Floor of a bar lathe's headstock bay; it carries the electrical cabinet and guards the bay from below. Points are x/y from the machine's left front corner, z from the floor, in mm.
- Bed top z 794, y 68–1100, x to 2192; M8 threads at 1650/220, 2160/220, 1900/940, 2160/940.
- Top z 800; room x 1575–2455, y 55–1295.
- Bed pads pass through: x to 1625, y 290–985; x 1625–2192, y 487–845.
- Pendant post 62 at 2070/118.
- Cabinet, 90 kg, y 1000–1290: M6 at 1640/1130, 1640/1220, 2390/1130, 2390/1220. Its grommets reach 3 into the deck: 31 round at 1975/1150, 2090/1198, 2225/1222; 25 x 73 at 2375/1060.
- M5 for bay cover 2434/330, 2434/940, 2260/76, 2380/76; chain 2132/378, 2152/378; clip 1880/439; trunk 2220/1117, 2220/1281.
- Grommet necks: 30 at 2360/352, 2385/392, 2385/440; 14 at 2395/300, 2260/448.
- Cables tied below at 2390/600, 2390/790, 2390/975.
- 300 a year.

The cabinet is the main load, and 190 of its 290 mm depth hang behind the bed. That part weighs 900 × 190/290 = 590 N and acts 95 mm out, so 56 N m bend the deck along the bed's rear edge. A flat plate of 6 mm S235, 616 wide there, has 616 × 6²/6 = 3,700 mm³ and sees 15 N/mm².

Six millimetres also fill the step from the bed at 794 to the floor at 800, and give the M5 and M6 screws a thread in the plate itself, so nothing needs a nut underneath.

The plate is laser cut and stays flat. Its cut-outs leave 4 mm along the sides of the bed pads, and the hole of 64 leaves 1 mm round the post. Past the bed's end it runs on to x 2450 and is closed except for the lines, so nobody reaches up into the bay. Under the cabinet the cable holes are 38 round and 32 x 80, which clears the grommets' barbs. Pairs of slots take the cable ties.

CAD program (CadQuery, mm):

```python
"""Right deck."""

import cadquery as cq

LENGTH = 2450
DEPTH = 1290
DECK_Z, DECK_T = 800, 6
HOOD_X = 1575
BAY_FRONT = 60
CABINET_Y = 1000
BED_X1 = 2192
UPRIGHT_BACK = 1625
PENDANT_AT = (2070, 118)
CLEARANCE = {3: 3.4, 4: 4.5, 5: 5.5, 6: 6.6, 8: 9, 10: 11, 12: 13.5, 16: 17.5}


def grid(us, vs):
    return [(u, v) for u in us for v in vs]


RIGHT_DECK_SCREWS = grid((1650, 2160), (220,)) + grid((1900, 2160), (940,))
BAY_SCREWS = grid((2434,), (330, 940)) + grid((2260, 2380), (76,))
CABINET_SCREWS = grid((1640, 2390), (1130, 1220))
PLATE_Y = CABINET_Y + 20
TERMINAL_Y = 40
SIDE_WAY_X = 2375
LANE = 24
TIE_SLOT = (10, DECK_T)
CHAIN_FOOT_X = 22
Z1_CHAIN_SCREWS = grid((2100 + CHAIN_FOOT_X + 10, 2100 + CHAIN_FOOT_X + 30), (378,))
TRUNK_SCREWS = grid((2220,), (1117, 1281))
HEADSTOCK_LANE, HOSE_LANE, BACK_LANE, GANG_LANE, HOOD_LANE = (1150 + k * LANE for k in range(5))
DECK_TIES = grid((2390 - LANE / 2, 2390 + LANE / 2), (975, 790, 600))
DRIVE_ENTRIES = [(1975, HEADSTOCK_LANE), (2090, BACK_LANE), (2225, GANG_LANE)]
FIELD_ENTRY = (SIDE_WAY_X, PLATE_Y + TERMINAL_Y)
LID_ENTRY = (2395, 300)
HEADSTOCK_ENTRIES = {"hoses": (2360, 352), "spindle": (2385, 392), "Z1": (2385, 440)}
PURGE_ENTRY = (2260, 448)
CLIP_REACH = 7
PURGE_CLIP_SCREW = (1880, 448 - 4 / 2 - CLIP_REACH)

# Floor of the headstock bay, and its guard from below where it overhangs the base; it carries the cabinet
result = (
    cq.Workplane("XY", origin=(0, 0, DECK_Z))
    .polyline([
        (HOOD_X + 1, BAY_FRONT),
        (LENGTH, BAY_FRONT),
        (LENGTH, DEPTH),
        (HOOD_X + 1, DEPTH),
        (HOOD_X + 1, 989),
        (UPRIGHT_BACK + 4, 989),
        (UPRIGHT_BACK + 4, 849),
        (BED_X1 + 4, 849),
        (BED_X1 + 4, 483),
        (UPRIGHT_BACK + 4, 483),
        (UPRIGHT_BACK + 4, 286),
        (HOOD_X + 1, 286),
    ])
    .close()
    .extrude(-DECK_T)
    .pushPoints([PENDANT_AT]).hole(64)
    .pushPoints(RIGHT_DECK_SCREWS).hole(CLEARANCE[8])
    .pushPoints(BAY_SCREWS + [PURGE_CLIP_SCREW] + Z1_CHAIN_SCREWS + TRUNK_SCREWS).hole(5)
    .pushPoints(CABINET_SCREWS).hole(6)
    .pushPoints(DRIVE_ENTRIES).hole(22 + 2 * 8)
    .pushPoints([FIELD_ENTRY]).slot2D(2 * LANE + 16 + 2 * 8, 16 + 2 * 8, 90).cutBlind(-DECK_T)
    .pushPoints([LID_ENTRY, PURGE_ENTRY]).hole(6 + 2 * 4)
    .pushPoints(list(HEADSTOCK_ENTRIES.values())).hole(22 + 2 * 4)
    .pushPoints(DECK_TIES).rect(TIE_SLOT[1], TIE_SLOT[0]).cutBlind(-DECK_T)
)
```
